- What it does: reinforces the opening in a thin plywood skin through which a control servo is fitted, and takes the screws of the servo's cover.
- Datum: centre of the opening, on the skin's inner face.
- Skin: 0.8 mm plywood, flat here.
- Opening for the servo: 50 × 58 mm, kept clear.
- Cover: 70 × 66 mm and 2 mm thick, outside the skin. Four 2.2 × 9.5 mm tapping screws on 60 × 46 mm, driven from outside and removed for service.
- Load at servo stall: 90 N along the skin, in the direction of the 58 mm side, acting 12 mm outside the skin and 24 mm to one side of the centre.
- Height free above the skin: 20 mm.
- Three per aircraft, 120 a year.

Tapping screws find no hold in 0.8 mm plywood, so this part supplies the depth. Sintered PA12 takes their threads, survives repeated removal, and makes ring and bosses in one piece without a mould.

The ring is 2.4 mm thick, as large as the cover outside and as the opening inside. It spreads the load over a bond 10 mm wide at the sides and 4 mm at the ends.

Four bosses, 7 mm across and 7.5 mm high, have 1.7 mm holes. After cover and skin, about 6.6 mm of each screw bites, three times its diameter.

At stall, each screw takes 90/4 = 23 N sideways, and the 24 mm offset raises that to about 35 N on two of them. The 12 mm offset adds 90 × 12/46 = 23 N of pull on one pair, or 12 N a screw. Both are small for that depth of nylon. The bosses leave more than half of the free height unused.

The model, in build123d:

```python
"""Bay frame.

The centre of the opening lies at X = 0, Y = 90, as Y counts from the hinge line of the control surface.
Z = 0 is the skin's inner face, and Z points inward, away from the cover.
"""

from build123d import *

SIDES = (1, -1)
BAY_Y = 90
BAY = (50, 58)
BAY_COVER = (70, 66)
BAY_SCREWS = (60, 46)
ON_BASE = (Align.CENTER, Align.CENTER, Align.MIN)


def grid(width, length):
    return [(i * width / 2, j * length / 2) for i in SIDES for j in SIDES]


base = 0

with BuildPart() as frame:
    with BuildSketch(Plane.XY.offset(base)):
        with Locations((0, BAY_Y)):
            RectangleRounded(*BAY_COVER, 5)
            RectangleRounded(*BAY, 4, mode=Mode.SUBTRACT)
    extrude(amount=2.4)
    with Locations([(x, BAY_Y + y, base) for x, y in grid(*BAY_SCREWS)]):
        Cylinder(3.5, 7.5, align=ON_BASE)
        Hole(0.85)

result = frame.part
```
